The palm presses on this part each time a desk stamp prints, about 100 times a day and sometimes as hard as 150 N. It closes the top of a hollow ABS knob body. With the joint face as datum, the body's rim is 39 mm across and 2 mm thick, and its inner part rises as a lip 1.5 mm high, of 18.5 mm radius at the joint and 18.45 mm at its top. Inside, a central boss of 6 mm radius stands 8.2 mm above the joint and must stay clear. The joint is permanent and is seen and felt by the user. 30,000 are made a year.

The palm wants a smooth round top, so this is a dome 39 mm across and 18.5 mm high, almost a hemisphere. I mould it in ABS, like the body, so that the two can be welded ultrasonically without screws or glue. The wall is an even 2 mm, which fills and cools evenly. At the boss's edge the inside is more than 15 mm above the joint, so it clears easily.

Inside the rim a step 1.6 mm deep fits over the body's lip and centres the cap for welding. It narrows only as the lip does, from 18.55 mm radius at the joint to 18.5 mm at its inner end, which keeps 0.05 mm of play all the way up. An inner end of 18.45 mm would leave less than 0.01 mm at the lip's top. Moulded parts vary by more than that, so the cap could jam before the seam closes. The remaining outer rim rests on the body and takes the push in compression: 150 N on about 83 mm² is 1.8 MPa. A 0.25 mm chamfer outside turns the joint into a deliberate groove, which hides a small mismatch between the halves.

The part in CadQuery (millimetres):

```python
"""Knob cap. Drawn as welded: the ridge that melts in the seam is left out"""

import math

import cadquery as cq

KNOB_D = 39
CAP_H = 18.5
SEAM = 0.25
KNOB_WALL = 2
LIP = 1
LIP_H = 1.5


def on_arc(radius, angle):
    """A point on a circle about the dome's centre, the angle in radians."""
    return radius * math.cos(angle), CAP_H - dome + radius * math.sin(angle)


r, skirt = KNOB_D / 2, KNOB_D / 2 - KNOB_WALL + LIP + 0.05
dome = (r * r + CAP_H * CAP_H) / (2 * CAP_H)
inner = dome - KNOB_WALL

# where the dome starts above the seam's chamfer, and its inside above the lip
outer_start = math.asin((dome - CAP_H) / dome) + SEAM / dome
inner_start = math.asin((LIP_H + 0.1 + dome - CAP_H) / inner)

result = (
    cq.Workplane("XZ")
    .moveTo(skirt, 0)
    .lineTo(r - SEAM, 0)
    .lineTo(*on_arc(dome, outer_start))
    .threePointArc(on_arc(dome, (outer_start + math.pi / 2) / 2), (0, CAP_H))
    .lineTo(0, CAP_H - KNOB_WALL)
    .threePointArc(on_arc(inner, (inner_start + math.pi / 2) / 2), on_arc(inner, inner_start))
    .lineTo(skirt - 0.05, LIP_H + 0.1)  # narrows as the lip does, so the play stays even
    .close()
    .revolve(360, (0, 0), (0, 1))
)
```
